The ankle of a humanoid robot pitches from 50° toe up to 30° toe down and rolls 28° each way about two level axes that cross at one point, and this part is the body between them. On each axis it carries two 12 mm pins, one toward each side, on which spherical plain bearings (12 x 22 x 10) sit with the inner faces of their balls 22.5 mm from the crossing point; the lugs that hold the bearings stand 46 mm apart inside. With one foot loaded, the toes fully up and both ankle rods at their peak, 4.5 kN passes from one pair of pins to the other; 1,000 parts a year, used indoors.

Each pin takes half of the 4.5 kN, so 2.25 kN acts at the middle of a ball, 27.5 mm from the centre. I choose a plain cross milled from 7075-T6, with arms 22 mm square. That leaves 5 mm of wall round each pin.

Where an arm leaves the middle, 11 mm out, the bending is 2.25 × 16.5 = 37 N m. The bored section has a modulus of about 1,680 mm³, so it sees 22 MPa. The inner corners have a 5 mm radius for the cutter.

The arms end at 22.5 mm. Their faces are the stops against which the balls are clamped, and they stay 0.5 mm clear of the lugs. The bores are 11.98 mm for pins of 12.01, a press fit of 0.03, and run in to the centre, where they meet. All four arms are alike, so the part can't be fitted the wrong way round.

CAD program (CadQuery, mm):

```python
"""Ankle cross. The balls of the four bearings are clamped against its ends."""

import cadquery as cq

SNUG = 0.01
LEAD_IN = 0.4
PRESS = {12: 0.03, 14: 0.04, 16: 0.04, 20: 0.06}  # interference of a pin, by its diameter

FORK_OUT = 31
ANKLE_BEARING = (12, 22, 10, 7, 18)  # spherical plain bearing GE12C: bore, outside, widths of ball and race, sphere
ANKLE_PIN, BALL_PROUD = ANKLE_BEARING[0], (ANKLE_BEARING[2] - ANKLE_BEARING[3]) / 2

end = FORK_OUT + BALL_PROUD - ANKLE_BEARING[2]
part = (
    cq.Workplane("XY")
    .box(2 * end, 22, 22)
    .union(cq.Workplane("XY").box(22, 2 * end, 22))
    .edges("|Z")
    .edges(cq.selectors.BoxSelector((-12, -12, -12), (12, 12, 12)))
    .fillet(5)
)

for face in (">X", ">Y"):
    part = part.faces(face).workplane(origin=(0, 0, 0)).hole(ANKLE_PIN + SNUG - PRESS[ANKLE_PIN])
part = part.faces("<X or >X or <Y or >Y").edges("%CIRCLE").chamfer(LEAD_IN)

result = part
```
